A 9.7 inch display of 330 g, one of two in a robot's turning head, has to be held 96 mm from the head's axis. It has four M4 threads, 75 × 75 mm apart, in its back, and its leads leave near the middle. The support is a pair of upright walls 178 mm apart, one on each side. Through each wall come two M4 screws from outside, 20 mm from the axis toward the display and 35 mm above and below its centre. Nobody can reach inside to hold a nut. The opposite display is held in the same way, so each mount must stay on its own side of the axis. 200 a year.

With a light display and a fixed gap between two walls, a shallow channel of 2 mm aluminium sheet is enough, laser-cut and bent twice. It measures 177.5 ± 0.3 mm over the legs, which is what bending can hold: at 177.96 mm, with 0.04 mm of play, some channels would jam between the walls. The widest still slides in with 0.2 mm to spare, and the screws close the gap, at most 0.4 mm a side, with little force.

Its legs run back 88 mm and end 8 mm short of the axis, which leaves 16 mm between the two mounts. Each leg carries two pressed-in clinch nuts, so the screws go in from outside alone.

The sheet is 96 mm high, to take the 75 mm pattern with 8 mm of metal outside the holes. The display's weight acts in the plane of the legs, where they are stiffest: 3.2 N at 81 mm, shared by two legs with screws 70 mm apart, is about 2 N a screw.

A 140 × 54 mm window between the display's screws lets its leads out. Each leg also has a 44 mm hole.

CAD program (OpenSCAD, mm):

```openscad
// Face bracket, drawn lying on its face: the display's back is at z = 0, the head's axis runs along y at z = 96, and x goes from wall to wall.

$fn = 96;

eps = 0.01;
SIDES = [1, -1];

CLEAR_M4 = 4.5;  // clearance hole
CLINCH_D = 5.4;  // M4 clinch nuts
FRAME_T = 3;
FRAME_X = 92;
FACE_T = 2;
FACE_PLAY = 0.25;  // to each wall: the width over the legs is 177.5, and bending holds it to 0.3 either way
DISPLAY_Y = 96;
DISPLAY_VESA = 75;
FACE_BRACKET_H = 96;
FACE_BRACKET_END = 8;
PAD_PITCH = [40, 70];

// The four corners of a rectangle x by y.
function grid(x, y) = [for (i = SIDES, j = SIDES) [i * x / 2, j * y / 2]];

// Holes along x, reaching depth to either side of each spot.
module drill(spots, d, depth = 8) {
    for (p = spots)
        translate(p)
            rotate([0, 90, 0])
                cylinder(d = d, h = 2 * depth, center = true);
}

// Upright holes from z0 to z1.
module bore(spots, d, z0, z1) {
    for (p = spots)
        translate([p[0], p[1], z0])
            cylinder(d = d, h = z1 - z0);
}

module slab(w, h, z0, z1, r) {
    translate([0, 0, z0])
        linear_extrude(z1 - z0)
            offset(r = r)
                square([w - 2 * r, h - 2 * r], center = true);
}

// Upright rectangle from y0 to y1 with its lower corners rounded.
module cup(half, y0, y1, r) {
    hull() {
        for (s = SIDES)
            translate([s * (half - r), y0 + r])
                circle(r);
        translate([-half, y1 - 1])
            square([2 * half, 1]);
    }
}

// Sheet bent into a channel, with an inside radius of one thickness.
// half is measured to the middle of the legs.
module channel(half, leg, width, t) {
    rotate([90, 0, 0])
        linear_extrude(width, center = true)
            difference() {
                cup(half + t / 2, 0, leg, 2 * t);
                cup(half - t / 2, t, leg + eps, t);
            }
}

PAD_HOLES = grid(PAD_PITCH[0], PAD_PITCH[1]);
FACE_BRACKET_HALF = FRAME_X - FRAME_T - FACE_T / 2 - FACE_PLAY;
FACE_BRACKET_LEG = DISPLAY_Y - FACE_BRACKET_END;
FACE_BRACKET_HOLES = [
    for (s = SIDES, p = PAD_HOLES)
        if (p[0] < 0) [s * (FRAME_X - FRAME_T), p[1], DISPLAY_Y + p[0]]
];

difference() {
    channel(FACE_BRACKET_HALF, FACE_BRACKET_LEG, FACE_BRACKET_H, FACE_T);
    bore(grid(DISPLAY_VESA, DISPLAY_VESA), CLEAR_M4, -eps, FACE_T + eps);
    slab(140, 54, -eps, FACE_T + eps, r = 8);
    drill([[0, 0, 38]], 44, 2 * FRAME_X);
    drill(FACE_BRACKET_HOLES, CLINCH_D, 4);
}
```
